- Welded ear that holds a 25 mm pivot pin on a lift truck. Most work in pairs, either side of a hydraulic cylinder's eye; two work singly, at a tilting frame's pivots.
- Datum: the face of the plate it is welded to. The pin's axis lies 38 mm from it.
- The cylinder's eye is 30 mm wide, has a 22 mm radius about the pin, and swings a few degrees. The lugs of a pair stand 31 mm apart; at its nearest, 30 mm from the pin's axis, the cylinder grows wider than that.
- At one pair the cylinder runs the other way, back between the lugs and through a slot in the plate. The slot is 31 mm wide, flush with the lugs' inner faces.
- On one lug of each pair, the pin's head, 54 mm across, lies on the outer face. An M6 screw through the head, 20 mm from the pin's axis toward the welded face, must find a thread.
- Worst load: 56 kN on a pair, from a 63 mm cylinder at 180 bar, along the cylinder.
- Indoors, greasy.
- 2,000 a year.

Ten to a truck makes one common shape worthwhile. It is laser-cut from 19 mm S355, which welds readily to the plates it stands on.

Each lug of a pair takes 28 kN. The pin bears on 25 × 17.9 mm between the lead-ins, so the pressure is 63 MPa. Across the hole, 36 mm of plate remains, which gives 41 MPa. The 19 mm also gives the M6 keeper a deep thread.

The foot is 70 mm wide for the weld, and the plate tapers toward a rounded tip 28 mm beyond the pin, 2 mm short of where the cylinder widens. With the pin 38 mm out, the eye clears the base by 16 mm and the pin's head by 11 mm, which leaves room for the weld beads. Where the cylinder runs through the plate, only 0.5 mm is left on each side of it, so those two lugs are welded along their outer faces and ends, and never inside.

The pin holes are reamed in line after welding. Reamed before, a pair would pull apart in the weld and bind the pin.

The part in CadQuery (millimetres):

```python
"""Lug."""

import cadquery as cq

T19 = 19.05
PIN_D = 25
LUG_REACH = 38
LEAD_IN = 0.6
KEEPER = -20

# a plate that stands on y = 0
plate = (
    cq.Workplane("XZ")
    .polyline([(0, 35), (LUG_REACH + 28, 27), (LUG_REACH + 28, -27), (0, -35)])
    .close()
    .extrude(T19 / 2, both=True)
)

# the bore for the pivot pin, with a lead-in at both ends
bored = (
    plate.faces("<Y")
    .workplane(origin=(LUG_REACH, 0, 0))
    .hole(PIN_D)
    .edges("%CIRCLE")
    .chamfer(LEAD_IN)
)

# the hole for the pin's screw, and the rounded nose
result = (
    bored.faces("<Y")
    .workplane(origin=(LUG_REACH + KEEPER, 0, 0))
    .hole(6)
    .edges("|Y")
    .edges(">X")
    .fillet(24)
)
```
